- Joins a door gearmotor of 12 kg to the door's plate and carries all its loads. 3,000 a year.
- Datum: the plate's face, on the shaft's axis.
- Plate: flat seat 160 mm across, 110 mm recess for a spigot 3.5 mm high, four M10 bolts on a 130 mm circle at 45°. Their nuts, 8.4 mm high, sit behind the flange.
- Gear case: its face lies 19 mm behind the datum and reaches 46 mm to each side, partly behind those nuts. A nose of 59.96 mm stands 12 mm forward of it. Six M8 threads, 14 mm deep, lie on a 75 mm circle: top, bottom, and 26° above and below the horizontal on each side.
- Screw heads must stay behind the datum.
- Loads: 148 N·m about the axis; 700 N down, 21 mm ahead; 250 N down, 316 mm behind.
- Damp, dusty halls.

The nuts set the plate's thickness. At 8.5 mm it leaves 10.5 mm in front of the case for nuts of 8.4. The bolts pass 11 mm slots, open at the rim. On a plain back, draft and a 1 mm rounding open each slot to 13.6 mm, which leaves a 16 mm nut 1.2 mm of aluminium on each side, and it sinks in. So each nut takes a washer of 20 x 2 mm. In 10.5 mm that leaves the bolt's end 0.1 mm, so the back is cast 1.5 mm lower round each slot, over a width of 22 mm. The plate is 7 mm thick there and the slot 11.5 mm wide, and the washer rests on 4.2 mm at each side. Nut and washer, which may be 2.2 mm thick, take 10.6 of 12 mm. The bolt may stand out of its nut by 1 mm at most; the last 0.4 mm is for paint and the casting's scatter.

A die casting in A380 suits 3,000 a year and gives the ribs and pockets without milling. Only the mounting face, spigot, rear face, nose bore and screw holes with their seats are machined; the rest is painted.

A 70 mm hub with six bosses runs back to the case. Low-head M8 screws, 5 mm high, seat 6 mm below the datum, so they stay 1 mm behind it. The leaning load gives 250 x 0.297 = 74 N·m at this joint, or 74,000 x 37.5/(2 x 37.5² + 4 x 16.4²) = 710 N more in the most loaded screw.

The bore is 60 mm and 12.5 mm deep, so the flat faces meet before the nose touches bottom. Pockets 4 mm deep and a dish with six gussets keep the casting from being thick in the middle.

The model, in FreeCAD:

```python
"""Output flange. Level 0 is the mounting face; z points ahead, along the shaft, and y up."""

import math
import FreeCAD as App
import Part
from FreeCAD import Vector

X_NOSE = -19  # flange on case
STOCK = 0.5  # on cast faces that are machined
LEAD_IN = 0.5  # chamfer of the nose bore and the spigot
CLEARANCE = {3: 3.4, 4: 4.5, 5: 5.5, 6: 6.6, 8: 9}
FLANGE_D, FLANGE_T = 160, 8.5
FLANGE_PCD, FLANGE_SLOT = 130, 11
WASHER_SEAT_W, WASHER_SEAT_DEPTH = 22, 1.5  # in the back round each slot, for a washer of 20 x 2 under the nut
SPIGOT_D, SPIGOT_H, SPIGOT_BORE = 110, 3.5, 98
POCKET_IN, POCKET_OUT, POCKET_LAND, POCKET_DEPTH = 59.5, 75, 5, 4
POCKET_RIB_W, POCKET_RIB_TOP = 12, -2
DISH_FLOOR, DISH_RING_D, DISH_RING_TOP = -5, 65, -3
GUSSET_W = 5.5
FLANGE_BORE = 55
NOSE_PCD, NOSE_SCREW, NOSE_SCREW_SEAT, NOSE_SPOT = 75, 8, -6, 14
NOSE_SIDE = 26  # the four side screws lie so many degrees off the horizontal
NOSE_ANGLES = (NOSE_SIDE, 90, 180 - NOSE_SIDE, 180 + NOSE_SIDE, 270, 360 - NOSE_SIDE)
NOSE_D, NOSE_H = 60, 12  # the case's spigot
HUB_D, HUB_BOSS_D = 70, 15.5
ORIGIN, Z = Vector(0, 0, 0), Vector(0, 0, 1)


def polar(diameter, angles):
    return [(diameter / 2 * math.cos(math.radians(a)), diameter / 2 * math.sin(math.radians(a))) for a in angles]


def turned(arcs, angle):
    """The arcs of an outline, turned about the origin."""
    c, s = math.cos(math.radians(angle)), math.sin(math.radians(angle))
    return [(x * c - y * s, x * s + y * c, r, a0 + angle, a1 + angle) for x, y, r, a0, a1 in arcs]


def around(shape, count, start=0):
    """Copies of the shape, evenly spaced about z."""
    return [shape.rotated(ORIGIN, Z, start + i * 360 / count) for i in range(count)]


def edges_at(shape, z):
    return [e for e in shape.Edges if abs(e.CenterOfMass.z - z) < 0.001]


def drafted(arcs, start, end, angle, edge=0):
    """The outline raised from level start to level end, leaning in by angle, its far edge rounded.

    The outline runs counterclockwise, as arcs (x, y, radius, from angle, to angle) joined by straight lines.
    """
    inset = abs(end - start) * math.tan(math.radians(angle))

    def point(arc, a, far):
        x, y, r, a0, a1 = arc
        if far:
            r -= math.copysign(inset, a1 - a0)
        return Vector(x + r * math.cos(math.radians(a)), y + r * math.sin(math.radians(a)), end if far else start)

    faces, rims = [], ([], [])
    for arc, following in zip(arcs, arcs[1:] + arcs[:1]):
        x, y, r, a0, a1 = arc
        low = min(a0, a1)
        side = Part.LineSegment(point(arc, low, 0), point(arc, low, 1)).toShape()
        faces.append(side.revolve(Vector(x, y, 0), Z, abs(a1 - a0)))
        p = [point(arc, a1, far) for far in (0, 1)]
        q = [point(following, following[3], far) for far in (0, 1)]
        straight = (q[0] - p[0]).Length > 0.0001
        for far in (0, 1):
            rims[far].append(Part.Arc(point(arc, a0, far), point(arc, (a0 + a1) / 2, far), p[far]).toShape())
            if straight:
                rims[far].append(Part.LineSegment(p[far], q[far]).toShape())
        if straight:
            faces.append(Part.Face(Part.makePolygon([p[0], q[0], q[1], p[1], p[0]])))
    faces += [Part.Face(Part.Wire(rim)) for rim in rims]
    solid = Part.makeSolid(Part.makeShell(faces))
    if solid.Volume < 0:
        solid.reverse()
    return solid.makeFillet(edge, edges_at(solid, end)) if edge else solid


def drafted_disc(diameter, start, end, angle, edge=0):
    height = abs(end - start)
    far_radius = diameter / 2 - height * math.tan(math.radians(angle))
    solid = Part.makeCone(diameter / 2, far_radius, height, Vector(0, 0, start), Vector(0, 0, math.copysign(1, end - start)))
    return solid.makeFillet(edge, edges_at(solid, end)) if edge else solid


def revolved(points):
    """A solid of revolution about z from (diameter, level) points."""
    outline = [Vector(d / 2, 0, z) for d, z in points]
    return Part.Face(Part.makePolygon(outline + outline[:1])).revolve(ORIGIN, Z, 360)


def seat(diameter, mouth, floor, lead_in=LEAD_IN):
    """The room of a bore from its chamfered mouth to its floor."""
    way = math.copysign(1, floor - mouth)
    return revolved([(0, mouth), (diameter + 2 * lead_in, mouth), (diameter, mouth + way * lead_in), (diameter, floor), (0, floor)])


NOSE_SCREWS = polar(NOSE_PCD, NOSE_ANGLES)


def plate_outline():
    """The disc with four open slots, their outer corners rounded by 1."""
    y = FLANGE_SLOT / 2 + 1
    x = math.sqrt((FLANGE_D / 2 - 1) ** 2 - y ** 2)
    a = math.degrees(math.atan2(y, x))
    quarter = [
        (x, -y, 1, -a, 90),
        (FLANGE_PCD / 2, 0, FLANGE_SLOT / 2, -90, -270),
        (x, y, 1, -90, a),
        (0, 0, FLANGE_D / 2, a, 90 - a),
    ]
    return [arc for angle in (45, 135, 225, 315) for arc in turned(quarter, angle)]


def hub_outline():
    """The hub with its screw bosses, blended by 3."""
    blend = 3
    reach, boss = HUB_D / 2 + blend, NOSE_PCD / 2
    b = math.acos((reach ** 2 + boss ** 2 - (HUB_BOSS_D / 2 + blend) ** 2) / (2 * reach * boss))
    x, y = reach * math.cos(b), reach * math.sin(b)
    g = math.degrees(math.atan2(y, boss - x))
    b = math.degrees(b)
    arcs = []
    for angle, following in zip(NOSE_ANGLES, NOSE_ANGLES[1:] + (NOSE_ANGLES[0] + 360,)):
        arcs += turned([
            (x, -y, blend, 180 - b, g),
            (boss, 0, HUB_BOSS_D / 2, g - 180, 180 - g),
            (x, y, blend, -g, b - 180),
            (0, 0, HUB_D / 2, b, following - angle - b),
        ], angle)
    return arcs


def pocket_outline():
    """The pocket on the x axis, its corners rounded by 2.5."""
    r = 2.5
    land = FLANGE_SLOT / 2 + POCKET_LAND + r
    outer, inner = POCKET_OUT - r, POCKET_IN + r
    ao, ai = 45 - math.degrees(math.asin(land / outer)), 45 - math.degrees(math.asin(land / inner))
    xo, yo = outer * math.cos(math.radians(ao)), outer * math.sin(math.radians(ao))
    xi, yi = inner * math.cos(math.radians(ai)), inner * math.sin(math.radians(ai))
    return [
        (0, 0, POCKET_OUT, -ao, ao),
        (xo, yo, r, ao, 135),
        (xi, yi, r, 135, 180 + ai),
        (0, 0, POCKET_IN, ai, -ai),
        (xi, -yi, r, 180 - ai, 225),
        (xo, -yo, r, -135, -ao),
    ]


def flange_casting():
    front = STOCK
    flange = drafted(plate_outline(), front, -FLANGE_T, 2)
    flange = flange.fuse(drafted(hub_outline(), -FLANGE_T, X_NOSE, 1.5)).removeSplitter()
    roots = [e for e in edges_at(flange, -FLANGE_T) if math.hypot(e.CenterOfMass.x, e.CenterOfMass.y) < SPIGOT_BORE / 2]
    flange = flange.makeFillet(1.5, roots)
    flange = flange.fuse(drafted_disc(SPIGOT_D + 3 * STOCK, front, SPIGOT_H + STOCK, 3)).removeSplitter()
    # behind the spigot
    lean = 2 * math.tan(math.radians(15))
    hollow = revolved([(SPIGOT_BORE + 2, -FLANGE_T), (SPIGOT_D + 3, -FLANGE_T),
                       (SPIGOT_D + 3 - 2 * lean, 2 - FLANGE_T), (SPIGOT_BORE + 2 + 2 * lean, 2 - FLANGE_T)])
    flange = flange.cut(hollow)
    washer_seat = drafted([(FLANGE_PCD / 2, 0, WASHER_SEAT_W / 2, 90, 270),
                           (FLANGE_PCD / 2 + FLANGE_D / 4, 0, WASHER_SEAT_W / 2, -90, 90)],
                          -FLANGE_T, WASHER_SEAT_DEPTH - FLANGE_T, 3)
    flange = flange.cut(around(washer_seat, 4, 45)).removeSplitter()
    # the rear edge of the rim, between the washer seats
    rim = [e for e in edges_at(flange, -FLANGE_T) if isinstance(e.Curve, Part.Circle) and e.Curve.Radius > POCKET_OUT]
    flange = flange.makeFillet(1, rim)
    # four pockets between the slots, each crossed by a low rib
    pocket = drafted(pocket_outline(), front, -POCKET_DEPTH, 5, 1)
    flange = flange.cut(around(pocket, 4))
    x, length, half = POCKET_IN - 2, POCKET_OUT - POCKET_IN + 4, (POCKET_RIB_W + 0.5) / 2
    top = half - (POCKET_RIB_TOP + POCKET_DEPTH) * math.tan(math.radians(7))
    section = Part.makePolygon([Vector(x, -half, -POCKET_DEPTH), Vector(x, half, -POCKET_DEPTH), Vector(x, top, POCKET_RIB_TOP),
                                Vector(x, -top, POCKET_RIB_TOP), Vector(x, -half, -POCKET_DEPTH)])
    rib = Part.Face(section).extrude(Vector(length, 0, 0))
    rib = rib.makeFillet(0.5, [e for e in edges_at(rib, POCKET_RIB_TOP) if abs(e.Length - length) < 0.001])
    flange = flange.fuse(around(rib, 4)).removeSplitter()
    # the dish inside the spigot, with a raised ring and six gussets
    flange = flange.cut(drafted_disc(SPIGOT_BORE, SPIGOT_H + STOCK, DISH_FLOOR, 3.5, 1))
    flange = flange.fuse(drafted_disc(DISH_RING_D + 1, DISH_FLOOR, DISH_RING_TOP, 10)).removeSplitter()
    sections = []
    for r, top in ((DISH_RING_D / 2 - 2, DISH_RING_TOP - 0.3), (SPIGOT_BORE / 2 + 1, front)):
        lean = (top - DISH_FLOOR) * math.tan(math.radians(7))
        sections.append(Part.makePolygon([Vector(r, -GUSSET_W / 2, DISH_FLOOR), Vector(r, GUSSET_W / 2, DISH_FLOOR),
                                          Vector(r, GUSSET_W / 2 - lean, top), Vector(r, lean - GUSSET_W / 2, top),
                                          Vector(r, -GUSSET_W / 2, DISH_FLOOR)]))
    gusset = Part.makeLoft(sections, True, True)
    flange = flange.fuse(around(gusset, 6)).removeSplitter()
    return flange.cut(drafted_disc(FLANGE_BORE, DISH_RING_TOP, X_NOSE + NOSE_H, 4))


flange = flange_casting()
flange = flange.cut(revolved([(0, SPIGOT_H), (SPIGOT_D - 2 * LEAD_IN, SPIGOT_H), (SPIGOT_D, SPIGOT_H - LEAD_IN), (SPIGOT_D, 0), (FLANGE_D + 2, 0),
                              (FLANGE_D + 2, SPIGOT_H + 2), (0, SPIGOT_H + 2)]))
flange = flange.cut(seat(NOSE_D, X_NOSE, X_NOSE + NOSE_H + STOCK))
for x, y in NOSE_SCREWS:
    flange = flange.cut(Part.makeCylinder(CLEARANCE[NOSE_SCREW] / 2, 1 - X_NOSE, Vector(x, y, X_NOSE - 1)))
    flange = flange.cut(Part.makeCylinder(NOSE_SPOT / 2, -NOSE_SCREW_SEAT, Vector(x, y, NOSE_SCREW_SEAT)))

result = flange.removeSplitter()
Part.show(result)
```
